- Base of a small teaching press. A 154 N ram strikes a block that a slide has carried beneath it.
- Datum: plate centre; x across, y along the slide.
- Below: two legs, 90 mm wide, at y = ±125, with M4 threads in their top edges at x = ±25.
- Two 20 x 20 mm columns stand at (±62, 20), with M5 threads in their ends. The ram acts midway between them.
- The slide, 44 x 196 mm, is centred at y = -25 and screwed from above with M5 at y = -116 and 66.
- Two rails take the ram's force. They are 10 mm wide and 150 long, centred at (±29, -25), with M4 threads underneath at ±50 from their middles.
- Four 4 mm air tubes and two 3 mm leads must pass down near (42, -40).
- 60 a year.

The press force stays inside this plate: the columns pull up at x = ±62 and the rails push down at ±29. Each side sees 77 N x 33 mm = 2.5 N m. On a strip only 60 mm wide, 10 mm of 6061-T6 has a section modulus of 1,000 mm³, so the stress is 2.5 MPa. I keep 10 mm for the threads and counterbores.

The outline is 160 x 270 mm, cut by laser. It reaches 8 mm past the columns and 5 mm past the legs.

Fastenings come from whichever side is free. Columns and rails stand on the plate, so plain holes take their screws from below. The slide is screwed from above into two M5 threads. The four leg screws sit in counterbores 5 mm deep, because two corners of the slide come right up to the heads.

A 16 mm hole at (42, -40) lets tubes and leads down. The plate is anodised.

The part in FreeCAD (millimetres):

```python
"""Press plate."""

import FreeCAD as App
import Part
from FreeCAD import Vector

CLEAR = {3: 3.4, 4: 4.5, 5: 5.5, 6: 6.6, 8: 9, 10: 11}
CAP_HEAD = {3: 5.5, 4: 7, 5: 8.5, 6: 10, 8: 13, 10: 16}  # ISO 4762
PLATE = 10
LEG_SCREWS = 50
PRESS = (160, 270, 260)  # width, length, legs
COLUMN_X = 62
COLUMN_Y = 20
NEST_Y = -70
NEST_STROKE = 90
SLIDE = (44, 196, 20)
NEST_PLATE = (66, 76, 8)
ANVIL = (150, 10)


def grid(w, h, x=0, y=0):
    return [(x + a * w / 2, y + b * h / 2) for a in (-1, 1) for b in (-1, 1)]


def cuts(spots, d, depth):
    """One round hole at each spot, down from the top of the plate."""
    return [Part.makeCylinder(d / 2, depth, Vector(x, y, PLATE), Vector(0, 0, -1)) for x, y in spots]


def blank(w, h, t, r=2):
    """A flat plate with rounded corners."""
    box = Part.makeBox(w, h, t, Vector(-w / 2, -h / 2, 0))
    corners = [e for e in box.Edges if e.BoundBox.ZLength > t / 2]
    return box.makeFillet(r, corners)


def sunk(t, spots, size):
    """Counterbored holes that leave half the plate under each head."""
    return cuts(spots, CAP_HEAD[size] + 1, t / 2) + cuts(spots, CLEAR[size], t)


def pair(pitch):
    return -pitch / 2, pitch / 2


COLUMN_SPOTS = [(s * COLUMN_X, COLUMN_Y) for s in (1, -1)]
SLIDE_Y = NEST_Y + NEST_STROKE / 2
SLIDE_SCREWS = [(0, SLIDE_Y + y) for y in pair(SLIDE[1] - 14)]
ANVIL_X, ANVIL_SCREWS = (NEST_PLATE[0] - ANVIL[1]) / 2 + 1, 100
ANVIL_SPOTS = grid(2 * ANVIL_X, ANVIL_SCREWS, 0, SLIDE_Y)
PRESS_CUTS = (sunk(PLATE, grid(LEG_SCREWS, PRESS[2] - PLATE), 4)
              + cuts(COLUMN_SPOTS, CLEAR[5], PLATE) + cuts(SLIDE_SCREWS, 5, PLATE)
              + cuts([(42, -40)], 16, PLATE) + cuts(ANVIL_SPOTS, CLEAR[4], PLATE))


def make_press_plate():
    return blank(PRESS[0], PRESS[1], PLATE).cut(PRESS_CUTS).removeSplitter()


result = make_press_plate()
Part.show(result)
```
